In our spray pump the motor drives the impeller by magnets, with no shaft seal. I need the wall between them. It closes the pump housing and holds the rear end of the impeller's spindle.

Distances in mm, rearward from the housing's rear face:

- Housing: 52 bore; an O-ring, 52 x 2, in a recess 57.2 across and 1.6 deep; three posts for 3.5 mm screws on a 67 circle.
- Impeller magnet: 30 diameter, from 5 to 17; the impeller ends at 17.
- Spindle: 4 diameter, ends at 23.
- Motor's magnet cup: 35.8 inside, from 5 to its floor at 26.5. The motor's flange, 45.6 inside, clamps your part from behind.

Inside are crop chemicals at 2 bar. The magnets turn at 9,000 rpm, and less distance between them means more torque. 20,000 a year.

Only 2.9 mm separates the inner magnet from the cup. I give 1.4 mm to the wall and leave at least 0.6 mm of running room on each side.

A metal can would be heated by eddy currents from the spinning magnets. Moulded PP with 30% glass is not, and it resists the spray. It is strong enough: 0.2 MPa x 15.8 / 1.4 gives 2.3 MPa round the wall, and the flat 2 mm end sees about 9.

The flange is 2.6 mm thick and presses the O-ring into its 1.6 mm recess, a squeeze of one fifth. A collar in front of it enters the housing's bore, centres the can and closes the ring's inner side. Three ears take the screws.

Inside the end, a boss holds the spindle. Its face is at 17.3 mm, which leaves the impeller 0.3 mm of play at this end.

The part in build123d (millimetres):

```python
"""Pump can. z points rearward; the housing's rear face, the brief's zero, is at z = 74 (VOLUTE_BACK)."""

import math
from build123d import *

WALL_R, RIB_R, SEAT_R = 1.2, 0.8, 0.4  # inside corners of mouldings: between walls, at ribs and posts, and where a seal or a mate sits
CUT = Mode.SUBTRACT
XY = Plane.XY


def tan(angle):
    return math.tan(math.radians(angle))


def polar(r, angle):
    return r * math.cos(math.radians(angle)), r * math.sin(math.radians(angle))


def facing(origin, way, x=None):
    """A work plane at origin whose z points that way."""
    way = Vector(way).normalized()
    x = Vector(x or ((0, 1, 0) if abs(way.X) > 0.9 else (1, 0, 0)))
    return Plane(Vector(origin), x_dir=x - way * x.dot(way), z_dir=way)


def outline(corners, inset=0):
    """A closed wire through corners (x, y) or (x, y, radius), moved inward by inset."""
    points = [Vector(c[0], c[1]) for c in corners]
    sense = math.copysign(1, sum(a.cross(b).Z for a, b in zip(points, points[1:] + points[:1])))
    turns = []
    for k, corner in enumerate(corners):
        before, after = (points[k] - points[k - 1]).normalized(), (points[(k + 1) % len(points)] - points[k]).normalized()
        bend = math.atan2(before.cross(after).Z, before.dot(after))
        left = Vector(0, 0, 1).cross(before + after).normalized()
        p = points[k] + left * (sense * inset / math.cos(bend / 2))
        if len(corner) < 3 or not corner[2]:
            turns.append((p,))
            continue
        r = max(corner[2] - inset * sense * math.copysign(1, bend), 0.2)
        reach = r * abs(math.tan(bend / 2))
        turns.append((p - before * reach, p + left * math.copysign(r / math.cos(bend / 2) - r, bend), p + after * reach))
    edges = []
    for turn, following in zip(turns, turns[1:] + turns[:1]):
        if len(turn) == 3:
            edges.append(Edge.make_three_point_arc(*turn))
        if (following[0] - turn[-1]).length > 1e-6:
            edges.append(Edge.make_line(turn[-1], following[0]))
    return Wire(edges)


def turned(profile, at=XY, mode=Mode.ADD):
    """Revolves a profile of (radius, z) corners about the plane's z axis."""
    return revolve(at * (Rot(0, 0, 37) * (Plane.XZ * Face(outline(profile)))), Axis(at.origin, at.z_dir), mode=mode)


def bosses(places, d, z0, z1, draft=0, at=XY, mode=Mode.ADD):
    """Round bosses, or holes, d across at z0 and narrowing by the draft toward z1."""
    h, tip = abs(z1 - z0), d / 2 - abs(z1 - z0) * tan(draft)
    planes = [facing(at.from_local_coords((x, y, z0)), at.z_dir * (z1 - z0), at.x_dir * 4 + at.y_dir * 3) for x, y in places]
    add([Solid.make_cone(d / 2, tip, h, p) if draft else Solid.make_cylinder(d / 2, h, p) for p in planes], mode=mode)


def ring_of(count, r, start=0):
    return [polar(r, start + 360 * k / count) for k in range(count)]


VOLUTE_BACK = 74
CAN_T = 2.6
PUMP_SCREWS = ring_of(3, 33.5, 30)

with BuildPart() as can:
    z = VOLUTE_BACK
    turned([(15.9, z), (23.9, z, RIB_R), (24, z - 3.5), (25.7, z - 3.5), (25.8, z, SEAT_R), (29.8, z), (29.7, z + CAN_T), (17.3, z + CAN_T, WALL_R),
            (17, 99, WALL_R + 1.4), (0, 99), (0, 97.2), (2.02, 97.2), (2.1, 91.3), (4.2, 91.3), (4.3, 97, RIB_R), (15.6, 97, WALL_R)])
    bosses(PUMP_SCREWS, 9, z, z + CAN_T, 1)
    bosses(PUMP_SCREWS, 3.8, z, z + CAN_T, -1, mode=CUT)

result = can.part
```
